This part carries a latch lever and its spring on the side of a dry cabinet. 2,000 a year, two per cabinet; wiped wet.

x: outward from the frame's side. y: backward from the closed door's face. z: from the latch's middle.

- Frame: flat seat, y 19.2 to 46, z ±18; M3 threads at y 39, z ±8.
- Lever: a U on two rivets (2.5 mm shanks) at x 11, y 22. Cheeks from z ±14.5 outward, hub radius 3.2. Shut, its web's inner face is at x 15.5, with 1.5 mm inner bends; the web starts 2.5 mm behind the pivot. Stop it shut and at 80° open, against 20 N at 26 mm.
- Spring: 7 mm thick, up to 63 N, from a 3 mm pin at x 3.8, y 18.5 to the lever's 3 mm pin at x 8.5, y 46.
- Door: 3 mm pins at x 9, y 16.5, reaching z ±17.5, on arms within z ±11. Knocked inward, they must not strike the lever.

The lever needs a bearing on each side, with the spring and the door's arms between them. A U of 1.5 mm stainless steel gives both cheeks in one piece, laser-cut and bent. It is 28.2 mm wide, 0.4 mm clear of the lever on each side. The pin and rivet holes are drilled after bending, so that they line up.

The web on the frame starts only at y 27. There the spring passes it by 0.2 mm; 2 mm further forward they would touch.

Round the pivot each cheek has a hub of 3.6 mm radius, 0.4 mm more than the lever's. A knocked door moves in about 0.8 mm, then its pins meet the bracket and not the lever.

The cheeks rise to x 15, where the shut lever's bends rest on them. Behind that they drop to x 6, 1.2 mm clear of the lever's spring pin. A short finger on each hub stops the open lever. By then the spring has crossed the pivot and pulls the same way, with 63 N at 1.05 mm, so each finger takes (20 × 26 + 63 × 1.05) / 5.25 / 2 = 56 N.

The part in build123d (millimetres):

```python
"""Latch bracket."""

import math
from build123d import *

SHEET = 1
M3_CLEAR = 3.4
FRONT_END = 46
SCREW_PITCH = 16
LATCH_SCREW_Y = 39
LEVER_H = 32
LEVER_WEB = 6
LEVER_NOSE = 2.5
LATCH_T = 1.5
LATCH_PLAY = 0.4
BRACKET_H = LEVER_H - 2 * (LATCH_T + LATCH_PLAY)
PIN_D = 3
HUB_R = 3.6
RIVET_D = 2.5
PIVOT = (11, 22)
LEVER_SWING = 80
SPRING_FOOT = (3.8, 18.5)


def channel(width, height, thickness=SHEET):
    """Section of a strip bent to a U, with an inner radius of one thickness."""
    x = (width - thickness) / 2
    with BuildSketch() as section:
        with BuildLine():
            FilletPolyline((-x, height), (-x, thickness / 2), (x, thickness / 2), (x, height), radius=1.5 * thickness)
        trace(line_width=thickness)
    return section.sketch


(x, y), end, leg, z = PIVOT, FRONT_END - 1, 2 * LATCH_T + 0.5, (BRACKET_H - LATCH_T) / 2
shut = x + LEVER_WEB - 2 * LATCH_T + math.sqrt(LATCH_T**2 - (LATCH_T - LATCH_PLAY) ** 2)  # the shut lever's bends lie on the cheeks
with BuildPart() as bracket:
    with BuildSketch(Plane.XZ.offset(-end)):
        add(channel(BRACKET_H, leg, LATCH_T), rotation=-90)
    extrude(amount=end - y - 5)
    with BuildSketch(Plane.XY.offset(z), Plane.XY.offset(-z)):
        Polygon((leg, y - 3), (x, y - 3), (shut, y + 6), (shut, y + 12), (6, y + 18), (6, end), (leg, end), align=None)
        with Locations(Location(PIVOT, -LEVER_SWING)), Locations((0, LEVER_NOSE)):
            Rectangle(LEVER_WEB, 3.2, align=(Align.MIN, Align.MAX))  # stops the open lever
        for at, radius, hole in ((PIVOT, HUB_R, RIVET_D), (SPRING_FOOT, PIN_D, PIN_D)):
            with Locations(at):
                Circle(radius)
                Circle(hole / 2, mode=Mode.SUBTRACT)
    extrude(amount=LATCH_T / 2, both=True)
    with BuildSketch(Plane.YZ), Locations((LATCH_SCREW_Y, 0)), GridLocations(0, SCREW_PITCH, 1, 2):
        Circle(M3_CLEAR / 2)
    extrude(amount=LATCH_T, mode=Mode.SUBTRACT)

result = bracket.part
```
